A plastic control knob on a guitar pedal needs a metal core that carries finger torque to a potentiometer shaft and lets the knob be removed. The shaft is 6.35 mm in diameter with a flat 2.4 mm from its axis; it passes up through the whole core and ends level with its top, 8.1 mm above its lower end, and the flat starts 1.1 mm above that end. An M3 × 6 set screw bears on the flat 5 mm up. The knob is moulded round the core and its outside comes as close as 9 mm to the axis, so the core must leave it a sound wall and must not pull out when the knob is lifted off. We need 20,000 a year.

A set screw that is tightened more than once needs a metal thread, so the core is turned from 6061-T6 aluminium bar.

The bore is 6.4 mm, which gives the shaft 0.05 mm of play, and a 0.3 mm chamfer leads the shaft in. With a body 14 mm across, the wall is (14 − 6.4) / 2 = 3.8 mm. That is more than seven turns of M3 thread, and leaves 2 mm of plastic outside it at the thinnest place.

The lowest 1.5 mm is reduced to an 11 mm spigot. Plastic closes round it under the wider body, so lifting the knob can't strip it off the core. The body is knurled against turning; the knurl is drawn smooth.

The cross hole goes through one side only. It is drilled with the knob already moulded on, so the core can go into the mould at any angle.

The model, in OpenSCAD:

```openscad
// Knob insert.

$fn = 96;
eps = 0.01;

housing_h = 28.5;
lid_h = 4;
top_t = 2.4;
knob_gap = 0.5;
grip_d = 20.5;
hollow_h = 4;
insert_d = 14;
spigot_d = 11;
spigot_h = 1.5;
insert_chamfer = 0.3;
insert_bore = 6.4;  // for a 1/4 inch shaft
set_d = 3;
set_z = 5;
shaft_l = 15;
top_z = lid_h + housing_h;
ceiling_z = top_z - top_t;
knob_z = top_z + knob_gap;
insert_z = knob_z + hollow_h;
insert_h = ceiling_z + shaft_l - insert_z;  // the shaft's end stops the knob at its height

// A knurled body, and a spigot that the plastic closes round.
module insert_outside() {
    // the knurl is drawn smooth
    rotate_extrude()
        polygon([
            [0, spigot_h],
            [insert_d / 2 - insert_chamfer, spigot_h],
            [insert_d / 2, spigot_h + insert_chamfer],
            [insert_d / 2, insert_h],
            [0, insert_h]
        ]);
    cylinder(d = spigot_d, h = spigot_h + eps);
}

// The bore for the shaft, with its lead-in.
module insert_hole(bore = insert_bore) {
    rotate_extrude()
        polygon([
            [0, -eps],
            [bore / 2 + insert_chamfer + eps, -eps],
            [bore / 2, insert_chamfer],
            [bore / 2, insert_h + eps],
            [0, insert_h + eps]
        ]);
}

// For the set screw; after moulding it is drilled through knob and insert together, and tapped in the insert.
module cross_hole(d) {
    translate([0, 0, set_z])
        rotate([0, 90, 0])
            cylinder(d = d, h = grip_d);
}

module insert() {
    difference() {
        insert_outside();
        insert_hole();
        cross_hole(set_d);
    }
}

insert();
```
